Floor, back and roof of a freezer chamber held at -80 °C. 1,500 a year.

- Datums: door sealing plane; chamber centreline and mid-height, seen from the front.
- Clear inside: 606 mm wide, 1,300 mm high, back face 660 mm behind the sealing plane.
- Two flat side sheets, 1 mm thick, stand between roof and floor and are joined gas-tight.
- The front edge meets a plastic frame 3 mm behind the sealing plane.
- Back wall, right/up positive:
  - 32 mm port sleeves at (247, 619) and (-283, -603)
  - M5 screws of two shelf rails at x = ±247, z = 572 and -585
  - 8 mm probe plug at (194, -613), with M3 screws 22 mm to either side
- Evaporator tube is taped outside; rigid foam then backs every face.
- Loads: 45 kg of racks on the floor; 340 N down on each rail (3 shelves × 113 N).
- Defrosted, washed with water, wiped with 70% ethanol.

Three faces of the chamber have to be washable, tight against foam and fit to carry an evaporator. I fold them from one 1 mm sheet of 304, which stays tough at -80 °C and stands water and ethanol. One strip with two bends leaves seams only along the side sheets, so the floor runs into the back without a joint.

The strip is 608 mm wide: 606 mm of chamber plus the edges of both side sheets. The bends have a 1 mm inside radius.

The sheet needs no ribs. Four racks of 140 × 560 mm put 441 N / 0.314 m² = 1.4 kPa on the floor, and the foam behind takes it.

A 1 mm sheet is too thin to tap for M5, so the rail holes are 6.4 mm, for clinched nuts. The port holes are 32.2 mm, which leaves 0.1 mm round each sleeve for sealant to close. The upper one ends 15 mm below the roof, clear of the bend.

The model, in CadQuery:

```python
"""Liner wrapper."""

import cadquery as cq

BOTH = (-1, 1)
SKIN = 1
CW, CH, CD = 303, 650, 660  # chamber: half width, half height, back wall
FRAME_T = 3
SLEEVE_D = 32
PORTS = [(247, 619), (-283, -603)]
PROBE_X, PROBE_Z, PROBE_PITCH, PROBE_HOLE = 194, -613, 22, 8
RAIL_SCREWS = (-585, 572)
RAIL_X = 247


def block(y, z, radius):
    """Full-width block from the frame back to y, with its rear edges rounded."""
    return (
        cq.Workplane("XY", origin=(0, FRAME_T, 0))
        .box(2 * (CW + SKIN), y - FRAME_T, 2 * z, centered=(True, False, True))
        .edges("|X and >Y")
        .fillet(radius)
    )


# Sheet bent at an inner radius of one thickness
liner = block(CD + SKIN, CH + SKIN, 2 * SKIN).cut(block(CD, CH, SKIN))

result = (
    liner.copyWorkplane(cq.Workplane("XZ", origin=(0, CD, 0)))
    .pushPoints(PORTS)
    .hole(SLEEVE_D + 0.2, 6)
    .pushPoints([(s * RAIL_X, z) for s in BOTH for z in RAIL_SCREWS])
    .hole(6.4, 6)
    .pushPoints([(PROBE_X, PROBE_Z)])
    .hole(PROBE_HOLE, 6)
    .pushPoints([(PROBE_X + s * PROBE_PITCH, PROBE_Z) for s in BOTH])
    .hole(3.4, 6)
)
```
